- Left frame side of a tracked mower; 300 a year. Outdoors, wet.
- Datum: outer face x 0, inward negative; y rearward; z from the ground. Drive axis (y 175, z 236).
- Gearmotor inside: 50 mm pilot, four M8 on 84 mm circle, one 5° above rearward; 90 N m.
- Track tube outside: y −215 to 270, z 60 to 110; 1,720 N acting 89 mm outboard. A 24 mm socket must pass at (−25, 78).
- Square cross tubes inside: 50 mm at (275, 150); 30 mm at (168, 377); 40 mm resting at z 248, y −432 to −392.
- Bulkhead: y 300–302, z 100–445.
- Lift pivots on z 248: x −18, y −340 and −5, M6 at ±21.
- Actuator feet on z 248: x −63 to −31, y −165 to −45; 1,200 N.
- Shell, 2.5 mm outside: M6 at (−450, 226), (−391, 208), (292, 264).

The drive, track tube and lift must keep their places relative to each other, so one plate carries them all. It is laser-cut, which puts the gearbox's holes in one setting, and bent once.

The track's load twists the plate by 1,720 N × 89 mm = 153 N m. Spread along the 485 mm tube, that bends 4 mm sheet to about 118 MPa, and 3 mm to 210 MPa. I take 4 mm S355, which leaves reserve for a load that comes in at one end.

The lower edge runs at z 60, so the plate backs the tube's full height. The top edge bends in to a 68 mm ledge at z 248, under the pivots, actuator feet and front tube. Behind them the plate rises to z 445 for the upper tube and bulkhead.

At 90 N m each gearbox screw carries about 540 N. Shell and pivot screws get 8.7 mm holes for M6 clinch nuts, since their backs are hard to reach later.

CAD program (FreeCAD, mm):

```python
"""Left wall."""

import FreeCAD as App
import Part
from FreeCAD import Vector
from math import cos, radians, sin, sqrt, tan

SIDES = (1, -1)
CLEAR = {3: 3.4, 4: 4.5, 5: 5.5, 6: 6.6, 8: 9, 10: 11}  # ISO 273 clearance holes
CLINCH = {4: (5.4, 7.9, 2), 5: (6.4, 8.7, 2), 6: (8.7, 11, 4)}  # shank, body and height of self-clinching nuts
CARCASS = 11
LUG_H = 12
WHEEL_R = 55
AXLE_Z = LUG_H + CARCASS + WHEEL_R
ROLLER_Y = -25
DRIVE_Y = 175
DRIVE_Z = 236
GEAR_ANGLE = 50
GEAR_PILOT_D = 50
GEAR_PCD = 84
SHELL_X = 305
SKIN = 1.5
SHELL_IN = SHELL_X - SKIN
SHELL_SCREWS = [(-450, 226), (-391, 208), (292, 264)]  # the rear one lies behind the track
WALL_T = 4
SHELL_GAP = 2.5
WALL_X = SHELL_IN - SHELL_GAP
LEDGE_Z, LEDGE_X, LEDGE_Y = 248, 233, (-432, 40)
BULKHEAD_Y = 302
BULKHEAD_LOW = 100
FRAME_TUBE_W = 50
SIDE_TUBE_Y = (-215, 270)
SIDE_TUBE_Z = 85
ACCESS_D = 25
WALL_LOW, WALL_TOP, WALL_NOSE_Y, WALL_SLOT = SIDE_TUBE_Z - FRAME_TUBE_W / 2, 445, -456.5, (-272, 184, 22, 8)
WALL = [(-471, 198, 5), (-325, 198, 20), (SIDE_TUBE_Y[0] - 10, WALL_LOW, 20), (SIDE_TUBE_Y[1] + 6, WALL_LOW, 4), (SIDE_TUBE_Y[1] + 10, BULKHEAD_LOW, 10), (BULKHEAD_Y, BULKHEAD_LOW),
        (BULKHEAD_Y, WALL_TOP, 4), (240, WALL_TOP, 10), (152, 400, 10), (90, 238), (LEDGE_Y[1], 238)]
LIFT_Y = (-340, -5)
BLOCK_X = 283
BLOCK_SCREWS = 42


def panel(corners):
    """A flat face through corners (x, y, z), or (x, y, z, radius) where one is rounded."""
    points = [Vector(*c[:3]) for c in corners]
    bends = []
    for k, c in enumerate(corners):
        p = points[k]
        if len(c) > 3:
            before = (points[k - 1] - p).normalize()
            after = (points[(k + 1) % len(points)] - p).normalize()
            half = before.getAngle(after) / 2
            start = p + before * (c[3] / tan(half))
            middle = p + (before + after).normalize() * (c[3] / sin(half) - c[3])
            end = p + after * (c[3] / tan(half))
            bends.append((start, middle, end))
        else:
            bends.append((p,))
    edges = []
    for bend, following in zip(bends, bends[1:] + bends[:1]):
        if len(bend) > 1:
            edges.append(Part.Arc(*bend).toShape())
        edges.append(Part.LineSegment(bend[-1], following[0]).toShape())
    return Part.Face(Part.Wire(edges))


def ring(diameter, count=4, start=45):
    return [(diameter / 2 * cos(radians(start + 360 * k / count)), diameter / 2 * sin(radians(start + 360 * k / count))) for k in range(count)]


GEAR_SCREWS = [(DRIVE_Y + y, DRIVE_Z + z) for y, z in ring(GEAR_PCD, 4, GEAR_ANGLE + 45)]
BLOCK_SCREWS_Y = [y + way * BLOCK_SCREWS / 2 for y in LIFT_Y for way in SIDES]


def make_ledge():
    """Ledge for the lift with its bend, of inner radius WALL_T."""
    inner = LEDGE_X - WALL_X
    y = LEDGE_Y[0]
    bend_r = 2 * WALL_T
    low = LEDGE_Z - bend_r
    under = LEDGE_Z - WALL_T

    def on_bend(radius):
        return Vector(-bend_r + radius / sqrt(2), y, low + radius / sqrt(2))

    section = Part.Wire([
        Part.Arc(Vector(0, y, low), on_bend(bend_r), Vector(-bend_r, y, LEDGE_Z)).toShape(),
        Part.LineSegment(Vector(-bend_r, y, LEDGE_Z), Vector(inner, y, LEDGE_Z)).toShape(),
        Part.LineSegment(Vector(inner, y, LEDGE_Z), Vector(inner, y, under)).toShape(),
        Part.LineSegment(Vector(inner, y, under), Vector(-bend_r, y, under)).toShape(),
        Part.Arc(Vector(-bend_r, y, under), on_bend(WALL_T), Vector(-WALL_T, y, low)).toShape(),
        Part.LineSegment(Vector(-WALL_T, y, low), Vector(0, y, low)).toShape(),
    ])
    ledge = Part.Face(section).extrude(Vector(0, LEDGE_Y[1] - LEDGE_Y[0], 0))
    corners = [e for e in ledge.Edges
               if abs(e.CenterOfMass.x - inner) < 0.01 and abs(e.CenterOfMass.z - (LEDGE_Z - WALL_T / 2)) < 0.01]
    return ledge.makeFillet(6, corners)


def make_slot(y, z, width, height):
    """Cutter for a slot along y through the wall."""
    r = height / 2
    a, b = y - width / 2 + r, y + width / 2 - r
    outline = Part.Wire([
        Part.LineSegment(Vector(0, a, z - r), Vector(0, b, z - r)).toShape(),
        Part.Arc(Vector(0, b, z - r), Vector(0, b + r, z), Vector(0, b, z + r)).toShape(),
        Part.LineSegment(Vector(0, b, z + r), Vector(0, a, z + r)).toShape(),
        Part.Arc(Vector(0, a, z + r), Vector(0, a - r, z), Vector(0, a, z - r)).toShape(),
    ])
    return Part.Face(outline).extrude(Vector(-WALL_T, 0, 0))


def make_left_wall():
    """Side of the chassis, with a ledge for the lift; x = 0 is its outer face."""
    bend_z = LEDGE_Z - 2 * WALL_T
    top = [(LEDGE_Y[1], bend_z), (LEDGE_Y[0], bend_z)]
    nose = [(LEDGE_Y[0], WALL[-1][1]), (WALL_NOSE_Y, WALL[-1][1], 6)]
    wall = panel([(0, *p) for p in WALL + top + nose]).extrude(Vector(-WALL_T, 0, 0))
    wall = wall.fuse(make_ledge()).removeSplitter()

    holes = [(DRIVE_Y, DRIVE_Z, GEAR_PILOT_D / 2 + 0.15)]
    holes += [(y, z, CLEAR[8] / 2) for y, z in GEAR_SCREWS]
    holes += [(ROLLER_Y, AXLE_Z, ACCESS_D / 2)]
    holes += [(y, z, CLINCH[6][0] / 2) for y, z in SHELL_SCREWS]
    cutters = [Part.makeCylinder(r, WALL_T, Vector(0, y, z), Vector(-1, 0, 0)) for y, z, r in holes]
    cutters += [Part.makeCylinder(CLINCH[6][0] / 2, WALL_T, Vector(BLOCK_X - WALL_X, y, LEDGE_Z), Vector(0, 0, -1))
                for y in BLOCK_SCREWS_Y]
    cutters.append(make_slot(*WALL_SLOT))
    return wall.cut(cutters).removeSplitter()


result = make_left_wall()
Part.show(result)
```
